Once the flow of a spray nozzle is set, this nut locks the adjusting needle by jamming against the housing. The needle has an M6 × 0.5 thread and stands upright in the housing's flat top face; use its axis on that face as datum.

Above, the needle's knob leaves 7.5 mm of height when the needle is shut and 10 mm when fully open. To the sides, the housing's flank is 6 mm from the axis and the edge of a 5.5 mm thick plate is 6.7 mm away.

The setter tightens the nut to 1 N m with an ordinary spanner and slackens it for each adjustment. It gets wet and reaches 100 °C. Yearly need: 3,000.

The flank sets the width. A 10 mm hexagon has its corners 5.8 mm from the axis, inside the 6 mm; the next size, 11 mm, would overhang at 6.4.

At 5 mm high the nut has ten threads, and 2.5 mm remains for backing it off when the needle is shut. A torque of 1 N m presses it down with about 1 / (0.2 × 0.006) = 830 N. Over the 50 mm² of its face that is 17 MPa, gentle on the housing.

It is a slice of brass hexagon bar, faced, drilled and tapped. The bar already has the flats, and brass doesn't rust on the thread. Both faces are chamfered to the width across flats, so it fits either way up and its corners don't dig in.

The model, in OpenSCAD:

```openscad
// Locknut.

$fn = 96;

NUT_AF = 10;
NUT_H = 5;
NEEDLE_D = 6;

eps = 0.01;

corner = NUT_AF / 2 / cos(30);
drop = (corner - NUT_AF / 2) * tan(30);

// A solid of revolution about z, through points [radius, z].
module turned(profile) {
    rotate_extrude()
        polygon(profile);
}

module nut() {
    // The chamfer cones run on past the corners by eps.
    r = corner + eps;
    z = drop + eps * tan(30);

    intersection() {
        translate([0, 0, -eps])
            cylinder(r = corner, h = NUT_H + 2 * eps, $fn = 6);
        turned([
            [NEEDLE_D / 2, 0],
            [NUT_AF / 2, 0],
            [r, z],
            [r, NUT_H - z],
            [NUT_AF / 2, NUT_H],
            [NEEDLE_D / 2, NUT_H]
        ]);
    }
}

nut();
```
